A spring behind the heel pulls up on this part, which carries the pull to a foot frame and also limits the ankle's travel. Positions are from the ankle axis, with the sole level.
- Foot frame: outer faces 104 mm apart. Three M4 screws a side, at 3 mm forward and 19 down, 11 back and 16 down, 22 back and 17 down.
- Spring lug: 20 mm wide, 10 high, held from behind by two M3 countersunk screws 13 mm apart, 131 mm back and 29 down. Its rear face points back and 7 degrees down.
- Load: 355 N at the lug's eye, 114 mm back and 13 down, pulling up and 24 degrees forward.
- Each shank strut is 2.5 mm thick and ends 0.5 mm outside the frame in a 10 mm radius about the axis, with a nose to 14 mm, 50 degrees wide, pointing down the strut. Stop it at 17 degrees toes up and 45 down from a strut leaning 7 degrees forward.
- Nothing beyond 150 mm back. 24 a year.

The lug needs a flat seat far behind the heel, and the frame needs two parallel arms, so the part is a U-shaped band. I cut it flat by laser from 2.5 mm 7075, roll it and drill it in a jig. The bends have a 41 mm inside radius, easy for this alloy, and leave a 22 mm flat for the 20 mm lug.

The band is 16 mm high and deepens to about 21 mm at the rear frame screw. Each arm bends there with 178 N × 86 mm = 15.3 N m, or about 90 MPa. Twist round the U adds to this; I estimate 210 MPa at worst, to be confirmed by a load test.

The front of each arm cups the strut's foot with 0.5 mm of clearance. A recess to 14.5 mm radius takes the nose, and its two ends are the ankle's stops, so no separate stop parts are needed. The countersunk lug screws sit flush at the back.

CAD program (FreeCAD, mm):

```python
"""Heel hoop. The origin is on the ankle axis, midway between the arms, with x to the heel and z up. It is drawn level; with the sole level it slopes 7 degrees down to the heel."""

import math
import FreeCAD as App
import Part
from FreeCAD import Vector

FLEX_STANDING, TOES_UP, TOES_DOWN = 7, 17, 45  # walking takes 11 degrees toes up and 20 down; the toes-up stop limits the spring's stretch
THREADS = {2: (0.4, 1.6, 2.2), 2.5: (0.45, 2.05, 2.7), 3: (0.5, 2.5, 3.2), 4: (0.7, 3.3, 4.2), 5: (0.8, 4.2, 5.3)}
SUNK_HEAD = 2.24  # ISO 10642 head, in thread diameters
STRUT_T, STRUT_OUT = 2.5, 55
STRUT_FOOT_W = 20
STRUT_IN = STRUT_OUT - STRUT_T
STRUT_GAP = 0.5
SIDE_OUT = STRUT_IN - STRUT_GAP
FOOT_SCREWS = ((-3, -19), (11, -16), (22, -17))
HOOP_T, HOOP_H, HOOP_DROP, HOOP_SLOPE = 2.5, 16, 12, 7
HOOP_L, HOOP_FLAT = 136, 22
HOOP_R = SIDE_OUT - HOOP_FLAT / 2
HOOP_ROOT = [(70, -20, 0), (40, -20, 40), (-9, -27, 9), (-21, -13, 8), (-19, -2, 2), (-12.4, -2, 1.5), (0, -9, 0), (13, -1, 1.5), (22, -1, 30), (55, -4, 60), (70, -4, 0)]
LUG_SCREW_PITCH = 13
NOSE_HALF, NOSE_R, NOSE_PLAY = 25, 14, 0.5  # the stops: a nose on the strut's foot swings in a recess of the hoop, away from the skin


def outline(corners):
    """A face from its corners (x, y, radius)."""
    points = [Vector(x, y, 0) for x, y, _ in corners]
    ends, edges = [], []
    for k, (p, (_, _, r)) in enumerate(zip(points, corners)):
        a, b = (points[k - 1] - p).normalize(), (points[(k + 1) % len(points)] - p).normalize()
        half = math.acos(a.dot(b)) / 2
        back = r / math.tan(half)
        arc = [Part.Arc(p + a * back, p + (a + b).normalize() * (r / math.sin(half) - r), p + b * back).toShape()] if r else []
        ends.append((p + a * back, arc, p + b * back))
    for before, (start, arc, _) in zip([ends[-1], *ends], ends):
        edges += [Part.LineSegment(before[2], start).toShape(), *arc]
    return Part.Face(Part.Wire(edges))


def sunk_hole(d, depth, top, axis):
    """The hole of an ISO 10642 screw, down from its top against the axis."""
    head, clear = SUNK_HEAD * d / 2, THREADS[d][2] / 2
    cone = Part.makeCone(clear, head, head - clear, top - axis * (head - clear), axis)
    return cone.fuse(Part.makeCylinder(clear, depth, top - axis * depth, axis))


HOOP = App.Rotation(Vector(0, 1, 0), HOOP_SLOPE)
LUG_SCREWS = [Vector(HOOP_L, side * LUG_SCREW_PITCH / 2, -HOOP_DROP - 1) for side in (-1, 1)]  # on the hoop's outer face
HOOP_HOLES = [(p.x, p.z) for p in (HOOP.inverted().multVec(Vector(x, 0, z)) for x, z in FOOT_SCREWS)]


def hoop_arm():
    """The straight end of the hoop, seen from the side. It cups the foot of the strut, and the ends of its recess are the ankle's stops."""
    down = HOOP_SLOPE + FLEX_STANDING - 90
    foot = STRUT_FOOT_W / 2 + NOSE_PLAY
    start, end = down - TOES_DOWN - NOSE_HALF, down + TOES_UP + NOSE_HALF
    recess = Part.makeCylinder(NOSE_R + NOSE_PLAY, HOOP_T, Vector(0, 0, 0), Vector(0, 0, 1), end - start)
    corners = [e for e in recess.Edges if math.hypot(e.CenterOfMass.x, e.CenterOfMass.y) > NOSE_R]
    recess = recess.makeFillet(NOSE_PLAY, corners)
    recess.rotate(Vector(0, 0, 0), Vector(0, 0, 1), start)
    arm = outline(HOOP_ROOT).extrude(Vector(0, 0, HOOP_T))
    arm = arm.cut(Part.makeCylinder(foot, HOOP_T)).cut(recess)
    for x, y in HOOP_HOLES:
        arm = arm.cut(Part.makeCylinder(THREADS[4][2] / 2, HOOP_T, Vector(x, y, 0)))
    return arm


root, arm = HOOP_ROOT[0][0], hoop_arm()
half = [(root, SIDE_OUT, 0), (root, SIDE_OUT + HOOP_T, 0), (HOOP_L, SIDE_OUT + HOOP_T, HOOP_R + HOOP_T)]
band = half + [(x, -y, r) for x, y, r in reversed(half)] + [(HOOP_L - HOOP_T, side * SIDE_OUT, HOOP_R) for side in (-1, 1)]
hoop = outline(band).extrude(Vector(0, 0, HOOP_H))
hoop.translate(Vector(0, 0, -HOOP_DROP - HOOP_H / 2))
upright = App.Rotation(Vector(1, 0, 0), 90)
arms = [arm.transformed(App.Placement(Vector(0, y, 0), upright).toMatrix()) for y in (-SIDE_OUT, SIDE_OUT + HOOP_T)]
hoop = hoop.multiFuse(arms).removeSplitter()
for screw in LUG_SCREWS:
    hoop = hoop.cut(sunk_hole(3, HOOP_T, screw, Vector(1, 0, 0)))

result = hoop
Part.show(result)
```
